Between each end of a transformer's core leg and the former of the coil round it there is a gap of nominally 19.5 mm, which varies with the build of both and must be filled tight after the coil is lowered on, with access only from above and below. The leg is 110 mm wide, and boards on the yokes limit the gap to a height of 420 mm; the former carries the coil's push through three columns of sticks, 8 mm wide, at the leg's centre line and 50 mm either side of it, each of which needs support behind it over the 360 mm height of the winding. A fault presses on the former with about 1.0 MPa, the coil may reach 190 °C, the filling must be non-conducting and must not work loose under hum, and 10,800 pieces are needed a year.

A gap that varies but has to end up tight calls for folding wedges: two equal tapers, one held from below while the other is driven down beside it.

The taper is 2 degrees. Its tangent, 0.035, is far below the friction between the faces, so a pair locks itself. Each wedge is 380 mm long and must back the 360 mm of the winding, so it may end 10 mm high or low, and a pair adjusts by 20 x 0.035 = 0.7 mm either way. The 420 mm window would let each go 20 mm, but the pair would then leave the sticks bare over 10 mm at both ends of the winding. For a gap that is further out, up to 1.4 mm either way, the driven wedge must be sliced 0.7 mm thicker or thinner. At mid-length each is 9.75 mm thick, half the gap.

The width is 16 mm. Set 46 mm off centre, an outer wedge covers its whole stick and still lies on the leg. A column takes about 1.0 x 50 x 360 = 18 kN, or 3 MPa on the wedge.

Glass pultruded with polyester of thermal class 220 stands the heat and insulates; the resin of ordinary pultruded plate would soften. Wedges are sliced off the end of 16 mm plate, with cuts alternately square and tapered, so only the saw cut is lost between them. The fibres then run through the thickness, in line with the push.

CAD program (build123d, mm):

```python
"""Leg wedge. One of a folding pair, its back on x = 0. The first is held from below while its mate is driven down tight; the taper locks itself.

Each may end 10 high or low and still back the whole winding, so a pair takes up 0.7 either way."""

from math import radians, tan
from build123d import *

WEDGE_ROOM = 20
LEG_BINDING_T = 0.5
WEDGE_W = 16
WEDGE_L = 380
WEDGE_ANGLE = 2
WEDGE_T = (WEDGE_ROOM - LEG_BINDING_T) / 2  # at its middle

end = WEDGE_L / 2
taper = end * tan(radians(WEDGE_ANGLE))
with BuildPart() as wedge:
    with BuildSketch(Plane.XZ):
        Polygon((0, -end), (WEDGE_T + taper, -end), (WEDGE_T - taper, end), (0, end), align=None)
    extrude(amount=WEDGE_W / 2, both=True)

result = wedge.part
```
